This is the main frame of a 130 g quadcopter: everything hangs from it or is strapped on it. Put the datum at its centre, x forward.

Four motors hang below at x, y = ±28.3. Each has four M1.6 screws on an 8.5 mm circle, at 15° from x at front left and mirrored elsewhere. Between plate and motor lies the guard's seat, 1.2 mm thick, with a 4.9 mm locating ring that stands up 0.7 mm on the motor's axis. Four flush nuts hold the control board at 18.03 mm along each axis: head 4.8 across flats, 0.6 high and rounded 0.8 at its corners, shank 4.35, length 2.3. They must not stand above the top. A camera cage takes M2 screws at (16.8, ±10.2).

Two battery straps, 10.6 × 1 mm, pass through at x = 2.4 and −17.4, centred on y = ±9.1. A grip pad, 14.6 × 16 mm, sits at x = −7.6.

A hard landing can put 25 N on one motor. Propellers of 40 mm draw air from above. We can't work carbon laminate. Make 3,000 a year, as light as strength allows.

Stiffness for little mass, without carbon, points to aluminium. I take 2 mm 7075-T6 sheet, routed and anodised, so no forming tool is needed.

The arms shrink to about 4 mm wide to leave the propellers' inlet open. With 25 N on one motor, bending there is 25 × 14.5 × 6 / (4 × 2²) = 136 MPa. The nearby strap slots raise the local peak to an estimated 330 MPa, still to be tested. 6061 would yield at about 275 MPa; 7075 holds to about 500.

Two pockets underneath, 1.2 mm deep, leave a 0.8 mm skin and save about 1.2 g. They stay clear of the arms and nuts.

Each nut sits in a hexagonal recess 0.6 mm deep with 0.1 mm of play for epoxy, since this alloy is too hard for a clinched nut. The 5 mm holes centre on the locating rings. Strap slots are 11.4 × 1.8 mm, which lets the webbing thread easily.

The model, in build123d:

```python
"""Top plate. The origin is at the centre of its underside, z up."""

from functools import cache
from math import cos, radians, sin, sqrt
from build123d import *

ROTOR = 28.3  # each rotor axis from the middle, along x and along y
STACK_PITCH = 25.5  # the whoop standard's M2 square, turned 45 degrees
STACK = STACK_PITCH / sqrt(2)
STACK_AT = [(STACK, 0), (0, -STACK), (-STACK, 0), (0, STACK)]
M2_CLEAR = 2.2
ROTORS = [("front left", 1, 1, 1, 29), ("front right", 1, -1, -1, -2), ("rear right", -1, -1, 1, -43), ("rear left", -1, 1, -1, -5)]
PLATE_T = 2
PLATE_EDGE = [  # x, y, corner radius: the left half from nose to tail, through both arms
    (21.6, 5.2, 1.5), (19.4, 7.4, 1.5), (20.4, 10.2, 3), (19.2, 14.2, 3), (28.6, 24.6, 0), (23.6, 27, 0),
    (11.9, 11.4, 1.5), (3.8, 18, 2), (2.4, 22.2, 1.5), (-2.4, 22.2, 1.5), (-4.4, 19.6, 3), (-13.2, 14.6, 7), (-18, 18.8, 4),
    (-23.6, 27, 0), (-28.6, 24.6, 0), (-20.2, 15.4, 5), (-20.2, 5.6, 1.5), (-23.6, 4.2, 1.5)]
PAD_R, LOBE_R, LOBE_BLEND, PAD_HOLE = 4.6, 2.15, 2.5, 5
SLOT_W, SLOT_L, SLOT_X = 1.8, 11.4, (2.4, -17.4)
LONG_SLOT, LONG_SLOT_AT = (14, 3), (-7.8, 10.8)
NUT_AF = 4.8
NUT_HEAD = 0.6
NUT_CORNER = 0.8
NUT_SHANK = 4.35
NUT_PLAY = 0.1  # for epoxy: the plate is too hard to flow into a clinch
EAR_AT = (16.8, 10.2)
POCKET_DEPTH, POCKET_CORNER = 1.2, 3.2  # two pockets underneath win back some of the weight that carbon would save
POCKETS = [(-13.8, 7.4, -0.4, 7.4), (5.2, 14, 13.8, 7)]  # x and half the width at the rear edge, and at the front edge
STRAP_Y = 9.1
BOLT_R = 4.25
BOLT_ANGLE = 15
BOLT_CLEAR = 1.8
EAR_HOLES = [(EAR_AT[0], side * EAR_AT[1]) for side in (1, -1)]
STRAP_SLOTS = [(x, side * STRAP_Y) for x in SLOT_X for side in (1, -1)]
LONG_SLOTS = [(LONG_SLOT_AT[0], side * LONG_SLOT_AT[1]) for side in (1, -1)]


def polar(r, angle):
    return r * cos(radians(angle)), r * sin(radians(angle))


def four(x, y):
    return [(x, y), (x, -y), (-x, -y), (-x, y)]


def rounded(corners):
    """A face through corners (x, y, radius)."""
    with BuildSketch() as outline:
        with BuildLine():
            Polyline(*[c[:2] for c in corners], close=True)
        make_face()
        for x, y, radius in corners:
            if radius:
                fillet(outline.vertices().sort_by_distance((x, y, 0))[0], radius)
    face = outline.face()
    return face if face.normal_at().Z > 0 else -face


def bolt_holes():
    """The motor screws of all four pads: the pads mirror each other."""
    return [p for k in range(4) for dx, dy in [polar(BOLT_R, BOLT_ANGLE + 90 * k)] for p in four(ROTOR + dx, ROTOR + dy)]


@cache
def plate_outline():
    with BuildSketch() as pad:
        Circle(PAD_R)
        with PolarLocations(BOLT_R, 4, BOLT_ANGLE):
            Circle(LOBE_R)
    with BuildSketch() as outline:
        add(rounded(PLATE_EDGE + [(x, -y, r) for x, y, r in reversed(PLATE_EDGE)]))
        for _, sx, sy, _, _ in ROTORS:
            add(Pos(sx * ROTOR, sy * ROTOR) * Rot(0, 0, (sx * sy - 1) * BOLT_ANGLE) * pad.sketch)
        kinks = [v for v in outline.vertices() if is_kink(outline.face(), v)]
        fillet(kinks, LOBE_BLEND)
    return outline.sketch


def is_kink(face, vertex):
    """True where two edges of a face meet at an angle."""
    point = Vector(vertex)
    a, b = [e.tangent_at(t) for e in face.edges() for t in (0, 1) if (e.position_at(t) - point).length < 1e-4]
    return abs(a.dot(b)) < 0.999


def nut_hexagon(play=0):
    with BuildSketch() as hexagon:
        RegularPolygon((NUT_AF + play) / 2, 6, major_radius=False, rotation=30)
        fillet(hexagon.vertices(), NUT_CORNER)
    return hexagon.sketch


@cache
def plate_slots():
    with BuildSketch() as slots:
        with Locations(*STRAP_SLOTS):
            SlotOverall(SLOT_L, SLOT_W, rotation=90)
        with Locations(*LONG_SLOTS):
            SlotOverall(*LONG_SLOT)
    return slots.sketch


@cache
def plate_pockets():
    with BuildSketch() as pockets:
        for x0, y0, x1, y1 in POCKETS:
            add(rounded([(x, y, POCKET_CORNER) for x, y in ((x0, -y0), (x1, -y1), (x1, y1), (x0, y0))]))
    return pockets.sketch


with BuildPart() as plate:
    extrude(plate_outline(), PLATE_T, dir=(0, 0, 1))
    extrude(plate_slots(), PLATE_T, mode=Mode.SUBTRACT)
    extrude(plate_pockets(), POCKET_DEPTH, dir=(0, 0, 1), mode=Mode.SUBTRACT)
    with BuildSketch():
        with Locations(*four(ROTOR, ROTOR)):
            Circle(PAD_HOLE / 2)
        with Locations(*bolt_holes()):
            Circle(BOLT_CLEAR / 2)
        with Locations(*STACK_AT):
            Circle((NUT_SHANK + NUT_PLAY) / 2)
        with Locations(*EAR_HOLES):
            Circle(M2_CLEAR / 2)
    extrude(amount=PLATE_T, mode=Mode.SUBTRACT)
    with BuildSketch(Plane.XY.offset(PLATE_T)):
        with Locations(*STACK_AT):
            add(nut_hexagon(NUT_PLAY))
    extrude(amount=-NUT_HEAD, mode=Mode.SUBTRACT)

result = plate.part
```
